- Carries the drive between two nylon gears in a toy's greased gear case and slows it 5 to 1 in all.
- All teeth: module 0.5, 20 degrees. Axial places count from the case's middle plane.
- Driver: 18 teeth, 13.5 mm away, from +1.3 to +5.8. Beside it, on the same axis, a wheel 13 across spans −1.3 to +1.3.
- Driven gear: 45 teeth, 15.75 mm away, from −4.9 to −1.9. A spring 6.8 across on its axis spans −1.9 to +7.9.
- Runs on a fixed 2 mm steel pin between faces at ±6.3.
- Load: up to 0.1 N m at the driven gear; about 190 rpm.
- Yearly need: 30,000.

The centre distances settle the teeth: 36 to meet the driver and 18 to meet the driven gear, for 2 to 1 and then 2.5 to 1. Eighteen is also just above the 17 at which 20 degree teeth begin to be undercut.

Both neighbours are nylon, so this gear is acetal, since the unlike pair wears less. Gear and pinion are one moulding, which needs no joint to carry the torque.

The driven gear takes 100 / 11.25 = 8.9 N at the tooth. The pinion's teeth are 0.72 mm thick at the root and stand 1.125 mm high. With the whole load at one tip, over the driven gear's 3 mm face, the root sees 6 × 8.9 × 1.125 / (3 × 0.72²) = 39 MPa. Acetal yields at about 65 MPa, so it bears this highest load. The large gear is also 3 mm wide, from +2.5 to +5.5. The pinion runs on to −5.2, past the driven gear's far face.

Each tooth is 0.08 mm thinner than nominal, for backlash. Hubs reach to ±6.1 and leave 0.2 mm at each end, and the 2.15 mm bore runs freely on the pin.

The part in build123d (millimetres):

```python
"""Middle gear."""

import math
from build123d import *

DRAFT = 1
MODULE, BACKLASH = 0.5, 0.08
PINION_TEETH = 18
MIDDLE_TEETH = 36
PRESSURE_ANGLE = 20
GEAR_W = 3
HUB_X = 6.1
OUTPUT_X = -4.9
MIDDLE_X = 2.5
PIN_D = 2
WHEEL_BORE = PIN_D + 0.15


def lean(length, draft=DRAFT):
    return abs(length) * math.tan(math.radians(draft))


def peg(tip, root, d, draft=DRAFT):
    """A round post or core pin, d across at its tip."""
    way = Vector(root) - Vector(tip)
    plane = Plane(tip, z_dir=way)
    return Solid.make_cone(d / 2, d / 2 + lean(way.length, draft), way.length, plane) if draft else Solid.make_cylinder(d / 2, way.length, plane)


def gear_outline(teeth):
    """Involute teeth; one stands on the x axis."""
    pitch = MODULE * teeth / 2
    base, tip, root = pitch * math.cos(math.radians(PRESSURE_ANGLE)), pitch + MODULE, pitch - 1.25 * MODULE
    involute = lambda r: math.tan(math.acos(base / r)) - math.acos(base / r)
    spread = lambda r: math.degrees((math.pi * MODULE / 2 - BACKLASH) / (2 * pitch) + involute(pitch) - involute(max(r, base)))
    at = lambda r, angle: Vector(r, 0).rotate(Axis.Z, angle)
    edges, step = [], 360 / teeth
    for k in range(teeth):
        up, down = ([at(r, k * step + way * spread(r)) for r in (root, pitch, tip)] for way in (-1, 1))
        edges += [Edge.make_three_point_arc(*up), Edge.make_line(up[2], down[2]), Edge.make_three_point_arc(*down[::-1]), Edge.make_line(down[0], at(root, (k + 1) * step - spread(root)))]
    return Face(Wire(edges))


with BuildPart() as gear:
    extrude(Pos(0, 0, MIDDLE_X) * gear_outline(MIDDLE_TEETH), GEAR_W)
    extrude(Pos(0, 0, MIDDLE_X) * gear_outline(PINION_TEETH), OUTPUT_X - 0.3 - MIDDLE_X)
    add([peg((0, 0, -HUB_X), (0, 0, 0), 4.4), peg((0, 0, HUB_X), (0, 0, 0), 4.4)])
    Hole(WHEEL_BORE / 2)

result = gear.part
```
